The squeegee bar trails behind a floor scrubber, holds two rubber blades and leads the water between them to a suction hose.

Datum: the floor under the suction mouth's centre, x sideways, distances ahead toward the nose.
- It must cover a 500 mm scrubbed path, also when swung 25° either way about an upright pin 160 mm ahead.
- Drive wheels: 200 mm diameter, 50 mm wide, centred at x = ±230, axle 290 mm ahead. Nothing may touch them.
- The carrier's underside is 44 mm up. Two M8 knobs clamp the bar at x = ±111.5, 12 mm ahead.
- Suction port: mouth 56 × 20 mm, M4 screws at x = ±40, 2 mm ahead.
- Blades are 3 mm rubber and must change without tools.
- A 70 mm wall roller turns on an M6 shoulder screw at each end. A wall may push it with 200 N.
- Constant dirty water and detergent. 300 a year.

A straight bar would let water run off its ends. I roll a 30 × 28 mm aluminium bar to a mean radius of 515 mm, so its ends lie about 100 mm ahead of the middle and lead the water to the suction slot there. Rolling needs no tool of its own. Slot and holes are machined afterwards.

The arc spans 73°, which is 630 mm across the rear face. At full swing the shorter side still reaches 256 mm from the middle, past the path's 250 mm, and the bar passes the tyre with about 10 mm.

Twelve M5 threads, six on each face, take thumb screws for the blades. The 28 mm height leaves room for M8 threads 18 mm deep under the knobs. A 200 N push on an end roller acts 184 mm outside the nearer knob and bends the bar to 36,800 / 4,200 = 9 MPa. The bar weighs about 1.4 kg and is hard-anodised against the wash water.

CAD program (FreeCAD, mm):

```python
"""Squeegee. The origin is on the floor at the robot's nose, 875 mm ahead of the suction mouth's centre; y runs toward the tail and z up."""

import math

import FreeCAD as App
import Part
from FreeCAD import Vector

Z = Vector(0, 0, 1)
SIDES = (-1, 1)


def polar(radius, degrees):
    return radius * math.cos(math.radians(degrees)), radius * math.sin(math.radians(degrees))


def radial(radius, degrees, z, way=1, centre=(0, 0)):
    """A seat on a rolled strip."""
    return Vector(*centre, z) + Vector(*polar(radius, degrees), 0), Vector(*polar(way, degrees), 0)


RUBBER_T = 3
BAND_T = 1.5
SQUEEGEE_R, SQUEEGEE_Y, SQUEEGEE_W, SQUEEGEE_ARC, SQUEEGEE_Z = 515, 875, 30, 36.5, (16, 44)
SQUEEGEE_C = (0, SQUEEGEE_Y - SQUEEGEE_R)
SQUEEGEE_IN, SQUEEGEE_OUT = SQUEEGEE_R - SQUEEGEE_W / 2, SQUEEGEE_R + SQUEEGEE_W / 2
BLADE_ANGLES = (-34, -19, -7, 7, 19, 34)
BLADE_SCREW_Z = 29
BLADE_SCREWS = [radial(r, 90 + a, BLADE_SCREW_Z, w, SQUEEGEE_C) for r, w in ((SQUEEGEE_IN - RUBBER_T - BAND_T, -1), (SQUEEGEE_OUT + RUBBER_T + BAND_T, 1)) for a in BLADE_ANGLES]
SWING_T = 6
PORT_SIZE = (56, 20)
SWING_TOP = SQUEEGEE_Z[1] + SWING_T


def on_squeegee(degrees, z):
    return Vector(*SQUEEGEE_C, z) + Vector(*polar(SQUEEGEE_R, 90 + degrees), 0), Z


SQUEEGEE_KNOBS = [on_squeegee(-s * 12.5, SWING_TOP) for s in SIDES]
ROLLER_AT = [on_squeegee(-s * 35, SQUEEGEE_Z[1]) for s in SIDES]
PORT_SCREWS = [on_squeegee(-s * 4.5, SQUEEGEE_Z[1] + 4) for s in SIDES]
SQUEEGEE_THREADS = [(BLADE_SCREWS, RUBBER_T + BAND_T, 5, 9), (SQUEEGEE_KNOBS, SWING_T, 8, 18), (ROLLER_AT, 0, 6, 14), (PORT_SCREWS, 4, 4, 10)]  # seats, height over the bar, thread, depth


def stadium(length, width, u=0, v=0, z=0):
    r = width / 2
    s = length / 2 - r
    a, b = Vector(u - s, v - r, z), Vector(u + s, v - r, z)
    c, d = Vector(u + s, v + r, z), Vector(u - s, v + r, z)
    return Part.Face(Part.Wire([
        Part.LineSegment(a, b).toShape(),
        Part.Arc(b, Vector(u + s + r, v, z), c).toShape(),
        Part.LineSegment(c, d).toShape(),
        Part.Arc(d, Vector(u - s - r, v, z), a).toShape(),
    ]))


def drill(places, d, depth=20):
    """Holes under seats."""
    return [Part.makeCylinder(d / 2, depth, point, way * -1) for point, way in places]


def rolled(radius, t, z0, z1, start, end, centre=(0, 0)):
    """A strip rolled to an inner radius about an upright axis, from one angle to another."""
    corners = [(radius, z0), (radius + t, z0), (radius + t, z1), (radius, z1), (radius, z0)]
    section = Part.Face(Part.makePolygon([Vector(*centre, z) + Vector(*polar(r, start), 0) for r, z in corners]))
    return section.revolve(Vector(*centre, 0), Z, end - start)


def squeegee_strip(radius, t, z0, z1, short=0):
    return rolled(radius, t, z0, z1, 90 - SQUEEGEE_ARC + short, 90 + SQUEEGEE_ARC - short, SQUEEGEE_C)


body = squeegee_strip(SQUEEGEE_IN, SQUEEGEE_W, *SQUEEGEE_Z)
body = body.cut(stadium(*PORT_SIZE, 0, SQUEEGEE_Y, SQUEEGEE_Z[0]).extrude(Z * (SQUEEGEE_Z[1] - SQUEEGEE_Z[0])))
for seats, over, thread, depth in SQUEEGEE_THREADS:
    body = body.cut(drill(seats, thread, over + depth))

result = body
Part.show(result)
```
